Inside the robot's hollow base, a loose turn of cables winds in and out as the robot swings. It needs something to lie on, so that it neither drags on the floor nor drops out when the robot is lifted.

From the base's axis and the floor: the room is round, with a radius of 163 at the bottom. Four M5 threads face down at a radius of 171, at 0, 90, 180 and 270°. Each sits in a pocket in the foot, 18.8 wide and open to the room, which ends 9.4 beyond the thread. The pockets' seats are 6 above the floor, and screw heads have to fit in that height too. The cables, in a 28 mm sleeve, are about 1 m long and weigh 8 N/m. Water drips from four drain holes in the room's ceiling, at a radius of 122, and must get out. We build 300 robots a year.

The load is only about 8 N, so height decides. Seat to floor is 6 mm. A 2 mm sheet and a button head of 2.75 leave 1.25 above the floor; a 3 mm sheet would leave a quarter of a millimetre, and any grit would lift the foot.

The tray is a flat disc of 320. That leaves a gap of 3 to the wall, enough for water to run out and far too small for a 28 mm sleeve to fall through. The drains drip on the disc, but it has no lip, so all but a film runs off over its rim. Four ears, 18 wide, reach 9 past the screws and lie in their pockets with 0.4 to spare on each side. Each has a 5.5 hole.

Mild sheet DC01 is cut by laser and needs no bend. I choose zinc plating because the sleeve slides on the face all day and would rub paint off. The disc weighs about 1.3 kg.

CAD program (build123d, mm):

```python
"""Loom tray. Carries the loom's loop clear of the floor. Its ears lie in the foot, and water drains round its rim.
z = 0 is the upper face, which lies against the pockets' seats, 6 above the floor; +z points down."""

import math
from build123d import *

FAR = (0, 1, 0)
UP = (0, 0, 1)
DOWN = (0, 0, -1)
REAR = (1, 0, 0)
CLEAR = {3: 3.4, 4: 4.5, 5: 5.5, 6: 6.6, 8: 9, 10: 11, 12: 13, 14: 15.5}


def spot(x, y, z, out):
    """A plane through the point, facing out."""
    return Plane((x, y, z), x_dir=FAR if out[0] else REAR, z_dir=out)


def spots(plane, points):
    return [Plane(plane.from_local_coords((u, v, 0)), plane.x_dir, plane.z_dir) for u, v in points]


def turn(plane, angle):
    return Plane(plane.location * Rot(0, 0, angle))


def level(z, out=UP):
    return spot(0, 0, z, out)


def figure(points, radius=0):
    """A face through corners (u, v) or (u, v, radius)."""
    if sum(a[0] * b[1] - b[0] * a[1] for a, b in zip(points, [*points[1:], points[0]])) < 0:
        points = points[::-1]
    tips, edges, turns = [Vector(p[:2]) for p in points], [], []
    for k, (p, tip) in enumerate(zip(points, tips)):
        r = p[2] if len(p) > 2 else radius
        a, b = (tips[k - 1] - tip).normalized(), (tips[(k + 1) % len(tips)] - tip).normalized()
        half = math.radians(a.get_angle(b)) / 2
        leg, crown = (r / math.tan(half), (a + b).normalized() * (r / math.sin(half) - r)) if r else (0, Vector())
        turns.append((tip + a * leg, tip + crown, tip + b * leg))
    for (start, middle, end), after in zip(turns, turns[1:] + turns[:1]):
        if start != end:
            edges.append(Edge.make_three_point_arc(start, middle, end))
        if end != after[0]:
            edges.append(Edge.make_line(end, after[0]))
    return Face(Wire(edges))


def oblong(u0, u1, v0, v1, radius=0):
    return figure([(u0, v0), (u1, v0), (u1, v1), (u0, v1)], radius)


SHEET = 2
TRAY_D = 320
TRAY_Z = 6
TRAY_CIRCLE = 342
TRAY_EAR_W = 18
TRAY_EARS = [spots(turn(level(TRAY_Z, DOWN), 90 * k), [(TRAY_CIRCLE / 2, 0)])[0] for k in range(4)]


def tray_ear(play=0):
    """About its screw, with x outward."""
    half = TRAY_EAR_W / 2 + play
    return oblong(-3 * half, half, -half, half, 5.5)


with BuildPart() as part:
    with BuildSketch():
        Circle(TRAY_D / 2)
        with PolarLocations(TRAY_CIRCLE / 2, len(TRAY_EARS)):
            add(tray_ear())
            Circle(CLEAR[5] / 2, mode=Mode.SUBTRACT)
    extrude(amount=SHEET)

result = part.part
```
